On a slide that stands on a table, a motor lead (5 mm) and a sensor lead (2.5 mm) end in a nine-pole D-sub connector. We need its housing on the profile's side.

The profile's side is 20 mm high, from the table up, with a T-slot at mid-height for M4 nuts, 4.8 mm deep. The leads arrive along it from one end. The connector faces outward. Its flange is 30.8 × 12.5 mm with jack screws 25 mm apart, M3 and 5 mm long; its rear body is 19.3 × 10.7 mm and goes 6 mm deep, with crimped wires behind. The lead set is crimped and tested on the bench, so the housing must go on and come off with it.

Keep within 75 mm along the profile and 30 mm out, clear of the table. The M4 screws are 12 mm long. 600 a year, with no money for a tool.

The connector's flange bears on the housing's outer face and can't pass the opening there. So on the bench the crimped leads go through that opening before their pins are pushed into the connector. From then on the housing belongs to the lead set, and nothing may need threading through at the slide. I leave the cable way open toward the profile and at one end: housing, connector and leads go on together, and the profile closes the way.

With no tool money, it is milled from a 6061-T6 block, 60 × 19 × 22 mm. At 19 mm high it sits 0.5 mm off the table. The way is 14 mm wide and 17 mm deep, which lets the wires fan out behind the connector and leaves side walls of 2.5 mm. The remaining 5 mm roof holds the M3 threads for the jack screws, and an opening of 20 × 11.4 mm passes the connector's body.

The solid end beyond the way takes two M4 screws. Deep counterbores leave 8 mm under their heads, so a 12 mm screw enters the slot by 4 mm and stops short of its floor. The finish is bright aluminium.

The part in build123d (millimetres):

```python
"""Connector box. x runs along the profile from the open end that takes the leads, y up from the slot's middle, z out from the profile's side."""

from build123d import *

CLEAR = {3: 3.4, 4: 4.5, 5: 5.5}
COUNTERBORE = {4: (8, 4.5), 5: (9.5, 5.2)}
DSUB = {9: (25, 30.8, 17.7, 19.3), 25: (47, 53, 39.8, 41.1)}  # DE-9 and DB-25: screw holes, flange, shell, rear body
DSUB_REAR_W = 10.7
DSUB_REAR_R = 2.5
DSUB_PLAY = 0.7
BOX_W, BOX_H, BOX_GRIP, BOX_SCREWS, BOX_TAIL = 19, 22, 8, (6, 19), 25  # screws and tail from the way's end
WAY_W, WAY_H, WAY_R, WAY_START, WAY_PAST = 14, 17, 4.5, 6.5, 3.5  # before the first jack screw and past the second
UNDER = (Align.CENTER, Align.CENTER, Align.MAX)


def box_layout(pins):
    """Along a connector box: its connector's middle, its two jack screws, the end of its way, and its two screws."""
    jacks = (WAY_START, WAY_START + DSUB[pins][0])
    way_end = jacks[1] + WAY_PAST
    return sum(jacks) / 2, jacks, way_end, [way_end + x for x in BOX_SCREWS]


def bore(d, depth):
    Cylinder(d / 2, depth, align=UNDER, mode=Mode.SUBTRACT)


pins = 9

middle, jacks, way_end, screws = box_layout(pins)
with BuildPart() as box:
    Box(way_end + BOX_TAIL, BOX_W, BOX_H, align=(Align.MIN, Align.CENTER, Align.MIN))
    with BuildSketch():
        RectangleRounded(2 * way_end, WAY_W, WAY_R)
    extrude(amount=WAY_H, mode=Mode.SUBTRACT)
    with BuildSketch(), Locations((middle, 0)):
        RectangleRounded(DSUB[pins][3] + DSUB_PLAY, DSUB_REAR_W + DSUB_PLAY, DSUB_REAR_R)
    extrude(amount=BOX_H, mode=Mode.SUBTRACT)
    with Locations(*[(x, 0, BOX_H) for x in jacks]):
        bore(3, BOX_H - WAY_H)
    with Locations(*[(x, 0, BOX_H) for x in screws]):
        bore(CLEAR[4], BOX_H)
        bore(COUNTERBORE[4][0], BOX_H - BOX_GRIP)

result = box.part
```
